- Main circuit board of a classroom robot: it carries the controller and joins every lead.
- Datum: middle of the body in plan, x left, y back, mm.
- Four stands, Ø5.5, at x ±22.5, y −19.5 and 30.5, for 2 mm screws.
- Controller: two rows of 15 pins at 2.54 pitch, 15.24 apart, centred at x 0, y 12, on sockets.
- Leads rise beyond x ±26.5 on both sides.
- Signal leads: four servos, two line sensors, two touch sensors, ranger, radio, display, buzzer and switch.
- Power leads: battery, charger and converter.
- Ten free pins for pupils' own sensors.
- A clerk unplugs leads often, and a wrong plug must do no harm.
- 200 a year, indoors.

Sixteen leads and a controller have to meet in one place, so I use a two-layer FR4 board, 1.6 mm thick. At 52 mm wide it stays inside the leads that rise on both sides; it is 57 mm long, with 2.2 mm holes over the four stands.

Wrong plugging is limited by using three keyed connector families: servo headers at 2.54 mm, signals at 2 mm and power at 2.5 mm pitch. The drilling follows from their pins. A 0.64 mm square pin measures 0.91 mm across its corners and gets a 1 mm hole; a 0.5 mm pin measures 0.71 mm and gets 0.75 mm.

Plugs of one family and size can still be swapped, so the tracks must give their headers supply and ground in the same ways. Servo and power plugs are not kept apart, as their pitches differ by only 0.04 mm. A servo plug, 7.62 x 2.54 mm, would enter the charger's header, 8.3 x 4.15 mm inside, and the longer one of the converter, and could put the battery's 8.4 V on a 6 V servo. The charger and converter plugs are therefore fixed in their headers with hot glue, so that neither stands open. Both modules are built in, so these two leads stay plugged in daily use; for a repair the glue comes off with isopropyl alcohol, and is renewed afterwards. The battery's header can stand open, as its 5.8 mm inside is too short for a servo plug.

The battery plug, 4.15 mm wide, enters neither a servo header, 2.74 mm wide inside, nor a signal header, 3.3 mm, but it would fit over bare free pins. These are therefore brought out on a ten-way socket strip at 2.54 mm, 8.5 mm high, which takes none of these plugs. So neither a servo plug nor the battery's does harm in a wrong place. Pupils' leads end in solid wire of 0.6 mm for this strip: a jumper's 14 mm housing would stand 22.5 mm above the board, and the ranger's header hangs 23.7 mm above it, which leaves no room for the wire to bend.

Servo and line sensor headers stand in rows near the left and right edges, each on its own foot's side, so those leads do not cross. The touch and ranger headers lie further in, beside the controller. The socket strip for the free pins is along the front edge, where a pupil can reach it.

The model, in CadQuery:

```python
"""Shield."""

import math
import cadquery as cq

PCB = 1.6
PITCH = 2.54
PIN_HOLE = 1
SHIELD_W, SHIELD_FRONT, SHIELD_BACK, SHIELD_R, SHIELD_HOLE = 52, -23, 34, 2, 2.2
SHIELD_HOLES = [(s * 22.5, y) for s in (1, -1) for y in (-19.5, 30.5)]
XH_PITCH, XH_HOLE = 2.5, 1  # JST XH, for power
PH_PITCH, PH_HOLE = 2, 0.75  # JST PH, for signals
ROW_X, EDGE_X, INNER_X = 19, 21, 13.5
WHEEL_ROW, ANKLE_ROW, LINE_ROW, TOUCH_ROW = -14, -9.2, -3.6, 4.6
SERVO_HEADERS = {
    "left wheel": (3, ROW_X, WHEEL_ROW, 0), "left ankle": (3, ROW_X, ANKLE_ROW, 0),
    "right wheel": (3, -ROW_X, WHEEL_ROW, 180), "right ankle": (3, -ROW_X, ANKLE_ROW, 180),
}
HEADERS = {
    "left line": (3, ROW_X, LINE_ROW, 0), "right line": (3, -ROW_X, LINE_ROW, 180),
    "left touch": (3, INNER_X, TOUCH_ROW, 90), "right touch": (3, -INNER_X, TOUCH_ROW, 90),
    "buzzer": (2, -15, -20, 180), "switch": (2, EDGE_X, 23.8, 180),
    "ranger": (4, -INNER_X, 14.8, 90), "radio": (4, -EDGE_X, 5.5, 90), "matrix": (5, EDGE_X, 6.3, 90),
}
# The charger's and converter's plugs are glued in, as a servo plug would enter their headers
POWER_HEADERS = {"battery": (2, EDGE_X, 17.1, 90), "charger": (3, -INNER_X, 26.5, 90), "converter": (4, -EDGE_X, 18.5, 90)}
SPARE_HEADER = (10, 5.8, -20.7, 0)  # free pins and I2C on a socket strip, for the pupil's own sensors
NANO_PINS = 15
NANO_ROWS = 15.24
NANO_Y = 12


def pin_places(ways, x, y, turn, pitch):
    """The pins of one connector on the shield, from pin 1 on."""
    way = math.cos(math.radians(turn)), math.sin(math.radians(turn))
    return [(x + way[0] * pitch * (k - (ways - 1) / 2), y + way[1] * pitch * (k - (ways - 1) / 2)) for k in range(ways)]


strips = [*SERVO_HEADERS.values(), SPARE_HEADER, *[(NANO_PINS, s * NANO_ROWS / 2, NANO_Y, 90) for s in (1, -1)]]
kinds = ((strips, PITCH, PIN_HOLE), (HEADERS.values(), PH_PITCH, PH_HOLE), (POWER_HEADERS.values(), XH_PITCH, XH_HOLE))
shield = (
    cq.Workplane("XY")
    .moveTo(0, (SHIELD_FRONT + SHIELD_BACK) / 2)
    .rect(SHIELD_W, SHIELD_BACK - SHIELD_FRONT)
    .extrude(PCB)
    .edges("|Z")
    .fillet(SHIELD_R)
    .faces(">Z")
    .workplane(origin=(0, 0, 0))
    .pushPoints(SHIELD_HOLES)
    .hole(SHIELD_HOLE)
)
for headers, pitch, hole in kinds:
    pins = [p for h in headers for p in pin_places(*h, pitch)]
    shield = shield.faces(">Z").workplane(origin=(0, 0, 0)).pushPoints(pins).hole(hole)

result = shield
```
